- Job: close the top hatch of a cargo carrier's battery hull against rain and spray, and come off for battery service.
- Datum: centre of the hatch, x across the vehicle, y along it.
- Below: a steel hatch ring 660 x 598 mm with an opening of 586 x 540. Its twelve M5 threads are at (±320, ±90), (±320, ±270) and (±110, ±285).
- Between ring and cover: a soft sponge seal held at 2 mm by a 10 mm spacer round each screw.
- Above: a 40 mm square aluminium tube, 620 long, lies along x at y = 0, is joined to the cover and props the cargo deck. Under evenly spread cargo it brings about 830 N, mostly to the hull walls at x = ±310.
- Room: bulkheads rise past the cover at y = ±299.
- -20 to +50 °C. 50 a year.

The cover has to press a soft seal evenly and stay light enough to lift off. The square tube already stiffens it across the middle, so a flat sheet is enough: 3 mm 5052 aluminium, laser-cut with no folds. It also welds to the aluminium tube.

It measures 660 x 592 mm, which leaves 3 mm to the bulkhead at each end for lifting it out. The corners have a radius of 8.

The twelve holes are 6 mm for M5 screws. Over 640 mm and 60 K, aluminium outgrows steel by about 0.4 mm, and the holes' play takes that up. No two neighbouring screws are more than 220 mm apart. The tube's ends lie over the hull walls, so most of the deck's load goes down at the rim, through the sponge and the nearest spacers, and not through the middle of the sheet.

The model, in build123d:

```python
"""Lid."""

from build123d import *

HATCH = (660, 598)
HATCH_OPENING = (586, 540)
LID_T = 3
LID_SCREWS = [(sx * x, sy * y) for sx in (-1, 1) for sy in (-1, 1) for x, y in ((320, 90), (320, 270), (110, 285))]
CUT = Mode.SUBTRACT


def hatch_plate(t, screw_hole, opening=True, play=0):
    with BuildSketch() as outline:
        RectangleRounded(HATCH[0], HATCH[1] - play, 8)
        if opening:
            RectangleRounded(*HATCH_OPENING, 8, mode=CUT)
        with Locations(*LID_SCREWS):
            Circle(screw_hole / 2, mode=CUT)
    extrude(outline.sketch, amount=t)


with BuildPart() as p:
    hatch_plate(LID_T, 6, opening=False, play=6)

result = p.part
```
